- Corner of a bridge: joins a column's top to a beam's end.
- Datum: middle of the column's top (30 x 110); x outward, y rearward, z up. The beam ends at x -15; its top is at z 99.
- Column: M6 threads at x 3, y ±36; 4 mm dowels at x -7, y ±36.
- Beam: M6 threads at y -1 and 46, z 9 and 87; 4 mm dowels at y -10, z 10 and 78. Dowels stand out 5 mm.
- Eight cables, up to 5 mm, pass from the column's hollow (y ±34) into the beam's (y -6 to 51).
- A belt's M4 tension screw passes at y -28.25, z 47, turned from outside.
- Front cover: M3 at x 9, z 24 and 55. Air box post: M4 outside at y 18, z 74.
- The head twists the beam's end with 18 N m.
- 300 a year.

Screws arrive here from top, side and front, and two sets of dowels must agree, so the block is milled from solid 6061 to 30 x 110 x 99 mm. It finishes flush with column and beam.

The column's screws are sunk 45 mm from the top, so M6 x 65 reaches 11 mm into the column. The beam's four screws are sunk 7 mm in the outer face. All dowel holes are reamed 0.02 over size, so the block slips on and off. If the screws' friction were ever lost, 18 N m over dowels 68 mm apart would put 265 N on each, or 21 MPa in a 4 mm pin.

The cables get a pocket 22 wide, 22 deep and 60 high. It is open below and toward the beam, where they come in and go out, and 8 mm of wall remains outside. The tension screw has a plain hole with a shallow counterbore.

The model, in CadQuery:

```python
"""Left end block. The origin is the brief's datum, but x points inward here: the brief's x values change sign."""

import cadquery as cq

CLEAR = {2.5: 2.9, 3: 3.4, 4: 4.5, 5: 5.5, 6: 6.6, 8: 9}
HEAD_BORE = {3: 6.5, 4: 8, 5: 9.5, 6: 11, 8: 14}
DOWEL_FIT = 0.02  # a dowel's hole is reamed this much under size where it grips, and over size where it slips
PIN_D, PIN_L = 4, 10  # the dowels of bridge, Z axis and head
BASE_W = 680
SEAT_T = 8
BELT_Z = 14.25
COLUMN_W = 30
COLUMN_D = 110
COLUMN_Y = 510
COLUMN_TOP = 486
COLUMN_X = (BASE_W + COLUMN_W) / 2
COLUMN_PORT = (3, 36)
COLUMN_PIN_X = -7
BEAM_Y, BEAM_Z, BEAM_H = 496, 530, 110
BEAM_TOP = BEAM_Z + BEAM_H / 2
BEAM_PORTS = ((13, 60), (-35, 43))
BEAM_PINS = (SEAT_T / 2, (-34, 34))
END_H, END_POCKET, END_SINK = BEAM_TOP - COLUMN_TOP, (22, (7, 29), 60), 45
X_BELT_Z = 3
X_COVER_SCREWS = (364, (510, 541))
BOX_POSTS = ((510, 405), (510, 470), (528, 560))  # y and z on the machine


def both(half, about=0):
    return (about - half, about + half)


def counterbore(places, screw, sink):
    return places.cboreHole(CLEAR[screw], HEAD_BORE[screw], sink)


def pin_holes(places):
    """Reamed holes that slip over the half of each dowel that stands out of column or beam."""
    return places.hole(PIN_D + DOWEL_FIT, PIN_L / 2 + 1)


y, z = BEAM_Y - COLUMN_Y, BEAM_Z - COLUMN_TOP

top = cq.Workplane("XY", origin=(0, 0, END_H))
bottom = cq.Workplane("YX")  # local coordinates are y, x
outside = cq.Workplane("ZY", origin=(-COLUMN_W / 2, 0, 0))  # local coordinates are z, y
inside = cq.Workplane("YZ", origin=(COLUMN_W / 2, 0, 0))
front = cq.Workplane("XZ", origin=(0, -COLUMN_D / 2, 0))

# the cables' way from column to beam
depth, (low, high), height = END_POCKET
pocket = (
    cq.Workplane("XY")
    .box(depth, high - low, 2 * height)
    .edges("|X")
    .fillet(7)
    .translate(((COLUMN_W - depth) / 2, (low + high) / 2, 0))
)

end = cq.Workplane("XY").box(COLUMN_W, COLUMN_D, END_H, centered=(True, True, False)).cut(pocket)
end = counterbore(end.copyWorkplane(top).pushPoints([(-COLUMN_PORT[0], v) for v in both(COLUMN_PORT[1])]), 6, END_SINK)
end = counterbore(
    end.copyWorkplane(outside).pushPoints([(z + w, y + v) for v in BEAM_PORTS[0] for w in BEAM_PORTS[1]]), 6, 7
)
end = pin_holes(end.copyWorkplane(bottom).pushPoints([(v, -COLUMN_PIN_X) for v in both(COLUMN_PORT[1])]))
end = pin_holes(end.copyWorkplane(inside).pushPoints([(y + BEAM_PINS[0], z + v) for v in BEAM_PINS[1]]))

# threads are drawn plain, at their major diameter
end = (
    end.copyWorkplane(front)
    .pushPoints([(COLUMN_X - X_COVER_SCREWS[0], v - COLUMN_TOP) for v in X_COVER_SCREWS[1]])
    .hole(3, 9)
)
end = counterbore(end.copyWorkplane(outside).pushPoints([(z + X_BELT_Z, y - BELT_Z)]), 4, 5)  # for the belt's jack screw
end = (
    end.copyWorkplane(outside)
    .pushPoints([(BOX_POSTS[2][1] - COLUMN_TOP, BOX_POSTS[2][0] - COLUMN_Y)])
    .hole(4, 10)
)

result = end
```
